Two small servos stand through a 6 mm foam body sheet in an indoor model aeroplane, and the sheet alone is too thin to hold them. This part adds support on the left face. Datum: midway between the servos; x toward the belly, y forward, in mm.
- Servo cases: 19 (x) by 7.5 (y), centred at y +7 and -7, reaching 11 below their ears. The ears are 27 long.
- The forward servo's ears rest on this part. The other servo's ears rest on the sheet's far face.
- Each servo's three-wire lead, 2.7 wide, leaves at the case's +x end, 8 below the ears. For the forward servo that is within the sheet, which has a notch there, 4 wide and reaching 6 beyond the case.
- A 12 mm plug hole at (-7, 22) must stay open.
- Each servo's rod pushes and pulls 3.1 N along y, 9.8 above the ears.
- Twenty are needed a year.

A second layer of the same 6 mm foam makes the support 12 mm deep, so each case is gripped over its full 11 mm instead of 6. It is laser-cut from an offcut of the body sheet, so it costs almost no material.

The two windows are 19 × 7.2 mm, 0.3 mm narrower than the cases, and the foam squeezes them in the direction of the rod force. The web between them is 6.8 mm.

The plate is 36 mm long, which carries the 27 mm ears with foam to spare. It is 32 mm wide, so its forward edge stops just at the rim of the plug hole. From each window a 4 mm slot runs out through the +x edge. The leads leave there, the forward one rising into its slot from the sheet's notch, and the ears still bear on both sides of the slot.

The model, in CadQuery:

```python
"""Servo doubler. Doubles the depth over which the foam grips the elevon servos; their leads leave by the open notches."""

import cadquery as cq

FOAM = 6  # every sheet
SERVO_L = 19
SERVO_W = 7.5
SERVO_GRIP = 0.3  # the foam windows are this much narrower than the case
RIGHT_SERVO_STATION = 192
LEFT_SERVO_STATION = 178
DOUBLER_L, DOUBLER_W = 36, 32  # a second layer of foam round both elevon servos, on the left face
SERVO_PITCH = RIGHT_SERVO_STATION - LEFT_SERVO_STATION
LEAD_NOTCH_W = 4

doubler = (
    cq.Workplane("XY")
    .box(DOUBLER_L, DOUBLER_W, FOAM, centered=(True, True, False))
    .edges("|Z")
    .fillet(2)
    .faces(">Z")
    .workplane(origin=(0, 0, FOAM))
    .rarray(1, SERVO_PITCH, 1, 2)
    .rect(SERVO_L, SERVO_W - SERVO_GRIP)
    .cutThruAll()
    .rarray(1, SERVO_PITCH, 1, 2)
    .rect(DOUBLER_L, LEAD_NOTCH_W, centered=(False, True))
    .cutThruAll()
)

result = doubler
```
